- Joins the cross tube of a gait trainer's upper frame to its floating carriage, and stops the float at both ends.
- Datum: the tube's axis. The coated tube is 45 mm across, runs right through, and takes an 8 mm pin fore and aft.
- Two carriage plates stand 40 mm apart, square to the tube. Each has four M5 screws at ±22 mm fore and aft, ±20 mm up and down.
- Two links, 19 mm high, pivot 49 mm above and below the axis and run forward. At the ends of travel they slope 18.5° toward the block. A 3 mm rubber pad, 36 x 16 mm, goes between link and block, 22 mm ahead of the axis.
- Torque about the tube: 230 Nm peak.
- Quantity: 100 a year, used indoors.

One bore, two parallel faces and two sloped stops must agree with each other, so the block is milled and bored from 6061, then tapped and reamed in a jig.

It is 40 mm wide to fill the gap between the plates. The 45.3 mm bore clears the coated tube and leaves room for adhesive. Over 40 mm of length the bond sees 230 Nm / 22.5 mm / 5,650 mm² = 1.8 MPa; the pin backs it up. The adhesive holds no better than the coating under it, so the tube must be stripped to bare metal over those 40 mm before it is bonded.

The body is 60 mm long and 62 mm high, which leaves 7.35 mm beside the bore and 8.35 mm above it. The M5 holes stay 4.6 mm from the bore.

The corners are bevelled at 18.5°, one pad's thickness from each link at its stop, so the link lands flat on the rubber. All four corners have the bevel, so the block fits either way round.

CAD program (FreeCAD, mm):

```python
"""Tube block. The origin lies on the tube's axis, midway between the plates; x runs rearward, y up and z along the tube."""

from math import cos, radians, tan

import FreeCAD as App
import Part
from FreeCAD import Vector

SIDES = (-1, 1)  # both ways from the middle
LEAD = 0.5  # lead-in chamfer of bores
COLUMN_W = 40
LINK_H = 19
LINK_SPACING = 98
LINK_TILT = 18.5
TUBE_BLOCK_L, TUBE_BLOCK_H, TUBE_BLOCK_SCREWS = 60, 62, (44, 40)
BUFFER_T = 3
CROSS_D = 45
SLIP = 0.3  # a coated tube in its fitting
X = Vector(1, 0, 0)
Z = Vector(0, 0, 1)


def grid(across, along, z=0):
    return [Vector(a * across / 2, b * along / 2, z) for a in SIDES for b in SIDES]


def drill_across(shape, places, d, length, way=Z):
    """Holes that run both ways from each place."""
    for p in places:
        shape = shape.cut(Part.makeCylinder(d / 2, length, p - way * (length / 2), way))
    return shape


def lead_in(shape, place, d, inward, width=LEAD):
    """A chamfer round the mouth of the bore at the place."""
    return shape.cut(Part.makeCone(d / 2 + width, d / 2 - width, 2 * width, place, inward))


def bore_through(shape, place, d, length):
    """A bore with a lead-in at each end."""
    bottom = place - Z * length
    shape = shape.cut(Part.makeCylinder(d / 2, length, bottom))
    shape = lead_in(shape, place, d, -Z)
    return lead_in(shape, bottom, d, Z)


def bevel_height(y):
    """The tube block's bevels lie one buffer's thickness from the links at their stops."""
    return LINK_SPACING / 2 - (LINK_H / 2 + BUFFER_T) / cos(radians(LINK_TILT)) - y * tan(radians(LINK_TILT))


end, top = TUBE_BLOCK_L / 2, TUBE_BLOCK_H / 2
crest = (bevel_height(0) - top) / tan(radians(LINK_TILT))
half = [(end, bevel_height(end)), (crest, top), (-crest, top), (-end, bevel_height(end))]
outline = [Vector(y, z, -COLUMN_W / 2) for y, z in [*half, *[(-y, -z) for y, z in half]]]
block = Part.Face(Part.makePolygon(outline + outline[:1])).extrude(Z * COLUMN_W)
block = bore_through(block, Vector(0, 0, COLUMN_W / 2), CROSS_D + SLIP, COLUMN_W)
block = drill_across(block, grid(*TUBE_BLOCK_SCREWS), 5, COLUMN_W)
block = drill_across(block, [Vector(0, 0, 0)], 8, TUBE_BLOCK_L, X)

result = block.removeSplitter()
Part.show(result)
```
